Splashes and wet cloths must not get under the rear cover of a robot joint. The joint's rim is a tube end, Ø95 mm inside and Ø102 outside; the cover's rim measures Ø97 inside and Ø103.6 outside. Both are cut in parallel planes tilted 15° off square to the common axis, and hard stops hold them 1.4 mm apart. No screws pass between the rims. This part closes that gap with little force, since the cover is thin plastic, and must stay with the cover when a technician lifts it off. The kiosk builder's arms need 2,000 a year.

The seal has to fill a fixed 1.4 mm gap without bending a plastic cover, so I use closed-cell foam rather than solid rubber. At 2 mm thick it is squeezed by 30%, which takes up unevenness in the cast and the moulded rim.

A tilted cut through a round tube is an ellipse, so the flat shape is elliptical: 107.3 × 103.6 mm outside and 100.4 × 97 mm inside. These are the cover's two diameters, each stretched by 1/cos 15° in one direction. The ring thus covers the cover's rim fully, 3.3 mm wide at its narrowest, and is stuck to it. On the joint's side 2.2 mm or more of that width bears on metal: because of the tilt, the two rims lie 1.4 × tan 15° = 0.4 mm out of line across the gap, which leaves 2.5 / cos 15° − 0.4 = 2.2 mm on the narrowest side.

Being flat and of even thickness, it is die cut from sheet in one stroke.

The part in CadQuery (millimetres):

```python
"""Large cap gasket."""

import math
import cadquery as cq

SLANT = 15
BEAD_OUT = 0.8
GASKET_T = 2

d = 102  # barrel
r = d / 2


def cos(a):
    return math.cos(math.radians(a))


outer, inner = r + BEAD_OUT, r - 2.5
gasket = (
    cq.Workplane("XY")
    .ellipse(outer / cos(SLANT), outer)
    .ellipse(inner / cos(SLANT), inner)
    .extrude(GASKET_T)
)

result = gasket
```
